During shipping, the open receptacles of a servo motor need a cover that a fitter pulls off by hand, 24,000 a year. Measured from the front of its flange, each receptacle is a round barrel 25.4 mm across and 11.5 mm long, with three bayonet pins of 2 mm at 120°, centred 8.5 mm up and standing out to a radius of 13.8 mm; contact pins inside end just below its rim, and a second receptacle stands 35.8 mm away, centre to centre, with its own cover. It has to stay on through transport without any tool or fixing.

Holding by grip alone and coming off by hand both ask for a soft, elastic part, so I mould it in TPE.

The bayonet pins decide the shape. A round cap wide enough for them would be loose on the barrel between them. The section therefore has three lobes, made of six arcs, that follow barrel and pins. It is drawn 0.5 mm inside that outline all round. The bare barrel hardly stretches it, as the room's girth of 80.1 mm at the mouth matches the barrel's 79.8 mm; there the wall is only bent from three lobes toward round. The pins do stretch it: a line drawn tight round barrel and pins is 82.0 mm long, and the room measures 79.7 mm at that height, so the stretch is nearly 3%. With a soft TPE of about 3 MPa and a friction of 0.5, the 2 mm height of the pins alone then grips with about 1 N, some thirty times the weight of the 3 g cap, which holds it on.

The wall is about 2.2 mm at the mouth. The room inside is 12.2 mm deep. Pushed on until its mouth is 1.7 mm off the flange, the cap covers the pins and stays 2.4 mm clear of the barrel's rim, and so of the contacts. Over the lobes it reaches a radius of 15.5 mm, so two caps side by side keep nearly 5 mm between them.

The outside tapers by 1° and the inside by 0.5°, so it leaves mould and core straight. The closed end is rounded to 4.4 mm.

CAD program (build123d, mm):

```python
"""Dust cap. z = 0 is its mouth, which sits 1.7 mm in front of the receptacle's flange; the closed end points to +z."""

import math
from build123d import *

SOCKET_BARREL = 25.4
BAYONET_R = 13.8
CAP_WALL = 1.6
CAP_L = 14
CAP_R = 4.4
CAP_CROWN = 0.5
CAP_PIP_D, CAP_PIP_H = 3, 0.3
CAP_GRIP = 0.5  # on the radius


def polar(r, degrees):
    return r * math.cos(math.radians(degrees)), r * math.sin(math.radians(degrees))


def cap_section(by):
    centre = (BAYONET_R - SOCKET_BARREL / 2) / (2 - math.sqrt(3))
    with BuildSketch() as section:
        with BuildLine():
            for pin in (30, 150, 270):
                CenterArc(polar(centre, pin), BAYONET_R - centre + by, pin - 30, 60)
                CenterArc(polar(centre, pin), SOCKET_BARREL / 2 + centre + by, pin + 150, 60)
        make_face()
    return section.sketch


rim, flat_r = CAP_L - CAP_CROWN, SOCKET_BARREL / 2 + CAP_WALL - CAP_R - 0.3
with BuildPart() as cap:
    extrude(cap_section(CAP_WALL + 0.1), rim, taper=1)
    fillet(cap.faces().sort_by(Axis.Z)[-1].edges(), CAP_R)
    with BuildSketch(Plane.XZ):
        with BuildLine():
            TangentArc((0, CAP_L + CAP_PIP_H), (CAP_PIP_D / 2, CAP_L), tangent=(1, 0))
            TangentArc((CAP_PIP_D / 2, CAP_L), (flat_r, rim), tangent=(1, 0))
            Polyline((flat_r, rim), (0, rim), (0, CAP_L + CAP_PIP_H))
        make_face()
    revolve(axis=Axis.Z)
    with BuildPart(mode=Mode.SUBTRACT) as room:
        extrude(cap_section(-CAP_GRIP), rim - CAP_WALL + CAP_PIP_H, taper=0.5)
        fillet(room.faces().sort_by(Axis.Z)[-1].edges(), 1.8)

result = cap.part
```
